Inside a robot joint's hollow motor shaft, a tube must guard the cable loom and carry the output encoder's magnetic ring. With the tube's front end as datum, the output flange grips the first 9 mm in a Ø17.95 H7 bore; a static 18 × 1 O-ring sits at 16.5 mm, a rotating 18 mm lip seal at 42.5 to 45.5 mm, a plain bush at 153 to 157 mm, and the ring's 18 mm bore at 158.1 to 165.1 mm, with its M3 set screw at 162.2 mm. The shaft round it has a 20 mm bore and turns at 4200 rpm, while the tube turns the other way at up to 35 rpm. A plug 11 mm wide and 9 mm high must pass through. After it, slit nylon bushes for a 16 mm hole go into both ends; they line the first 2 mm and the last 4 mm of the bore, and keep the loom off its edges. Grease surrounds the seals, the load is only the encoder ring, and 1000 tubes are needed a year.

The neighbours leave little choice outside, so the wall decides the cable space. I use 18 mm ground stainless tube with a 1 mm wall. Its 16 mm bore passes the plug, whose diagonal is √(11² + 9²) = 14.2 mm, and 1 mm remains to the spinning shaft.

Cut to 165.6 mm, the tube ends just behind the encoder ring. The h7 outside gives a press fit in the flange without another machining step.

The seal lip rubs at π × 0.018 × 4235 / 60 = 4 m/s, so its track is hard chromed. A 0.5 mm chamfer at the rear eases the end, and a fitting cone protects the lip when the tube goes through.

One flat, 0.3 mm deep and 6.5 mm long, takes the set screw and stops the ring from turning. It leaves 0.7 mm of wall.

The part in CadQuery (millimetres):

```python
"""Large cable tube."""

import cadquery as cq

LEAD_IN = 0.5
TUBE_WALL = 1
TUBE_FLAT = 0.3
WINDING_GAP = 1

# The sizes of one joint (radii, not diameters)
bearing_width = 7
input_seal = (16, 4)
tube = 9
tube_seat = 9
plate_spigot = 8
plate_flange = 2
reader = 1.6
ring_length = 7
ring_gap = 2

# Strain-wave reducer of size 32, its motor and its brake
hub_at = -10
cup_at = 0
cup_length = 44
stack = 26
winding = 7
brake_length = 19
posts = (10, 12)

# Stations along the axis from the housing's front face
tube_front = hub_at - tube_seat
carrier_at = cup_at + cup_length
bearing_at = carrier_at - 0.5 + input_seal[1]
floor_at = bearing_at + bearing_width
stack_at = floor_at + WINDING_GAP + winding
plate_at = stack_at + stack + winding + WINDING_GAP
brake_at = plate_at + plate_spigot + plate_flange
posts_at = brake_at + brake_length
reader_at = posts_at + posts[0]
output_ring_at = reader_at + reader + ring_gap
tube_length = output_ring_at + ring_length + 0.5 - tube_front

# Where the flat for the output encoder's set screw begins.
tube_flat_at = output_ring_at + 1 - tube_front

part = (
    cq.Workplane("XZ")
    .polyline([
        (tube - TUBE_WALL, 0),
        (tube - 0.3, 0),
        (tube, 0.3),
        (tube, tube_length - LEAD_IN),
        (tube - LEAD_IN, tube_length),
        (tube - TUBE_WALL, tube_length),
    ])
    .close()
    .revolve(360, (0, 0, 0), (0, 1, 0))
)

flat = (
    cq.Workplane("XZ")
    .moveTo(tube - TUBE_FLAT, tube_flat_at)
    .rect(TUBE_FLAT + 1, tube_length + 1 - tube_flat_at, centered=False)
    .extrude(tube, both=True)
)

result = part.cut(flat)
```
